Two copper bars share out a drone's 44 V battery current, and this piece holds them apart on the floor and also stops the battery packs from sliding aft onto them. From the floor's top and the packs' rear face, the bars, each 120 x 12 x 3 mm, lie with their undersides 5.5 mm up and their centre lines 13 and 29 mm back; under each are five nuts 8.7 mm across at 24 mm pitch, with screw ends reaching 3 mm below the bar, and on top stand cable lugs 10 mm wide and 22 mm high. The packs weigh 9.4 kg together and may push at 3.5 g, a circuit board begins 38 mm behind them, and 150 carriers a year are needed for this dry, warm bay.

The piece must insulate, locate and take a push of 9.4 x 9.81 x 3.5 = 323 N. Sintered PA12 does all three in one part, with pockets and thin walls and no tool.

A base 124 mm wide and 7.5 mm high is glued to the floor. Each bar lies in a pocket with 0.15 mm of play a side, bonded in. Under the nuts are 10 mm wells that stop 1.6 mm above the floor, so the screw ends stay clear and insulated.

The front wall is 4 mm thick and 27.5 mm high. If the packs pushed only on its top edge, 20 mm above the base, the stress would be 323 x 20 / 331 mm³ = 20 MPa, within what the nylon stands.

A 2 mm wall of the same height stands between the bars, with 2 mm of air to the lugs on each side, so a lug that turns can't bridge the poles. The carrier ends 37 mm behind the packs, clear of the board.

CAD program (FreeCAD, mm):

```python
"""Bus carrier. Holds the bus bars apart; its front wall stops the rear packs and keeps them off the bars. The floor's top is z = 0 and the packs' rear face is y = 720; y runs aft."""

import FreeCAD as App
import Part
from FreeCAD import Vector

BOND = 0.1  # glue line
RUN = 0.15  # play a side, round a bar in its pocket
FRAME_T = 4
FLOOR_Z = 204
PACK = (80, 200, 68)
GRIP = (60, 14, 12)
PACK_Y = (392, 392 + PACK[1] + 2 * GRIP[1])
PACK_Z = FLOOR_Z + FRAME_T
BAR, BAR_Y, BAR_PITCH, BAR_Z = (120, 12, 3), (733, 749), 24, 213.5  # bus bars, plus and minus
LUG_TOP = 22
BAR_HOLES = [(k * BAR_PITCH, 0) for k in range(-2, 3)]  # boom, string, power board, string, boom

front, rear, seat = PACK_Y[1] + PACK[1] / 2 + 2 * BOND, BAR_Y[1] + BAR[1] / 2 + 2, BAR_Z - PACK_Z
width = BAR[0] + 4
base = Part.makeBox(width, rear - front, seat + 2, Vector(-width / 2, front, 0))
front_wall = Part.makeBox(width, 4, seat + LUG_TOP, Vector(-width / 2, front, 0))
middle_wall = Part.makeBox(width, 2, seat + LUG_TOP, Vector(-width / 2, sum(BAR_Y) / 2 - 1, 0))
carrier = base.multiFuse([front_wall, middle_wall]).removeSplitter()

pocket_l, pocket_w = BAR[0] + 2 * RUN, BAR[1] + 2 * RUN
for y in BAR_Y:
    carrier = carrier.cut(Part.makeBox(pocket_l, pocket_w, BAR[2], Vector(-pocket_l / 2, y - pocket_w / 2, seat - BOND)))
    for hole_x, hole_y in BAR_HOLES:
        carrier = carrier.cut(Part.makeCylinder(5, 7.6, Vector(hole_x, y + hole_y, seat - BOND - 7.6 / 2)))

result = carrier.removeSplitter()
Part.show(result)
```
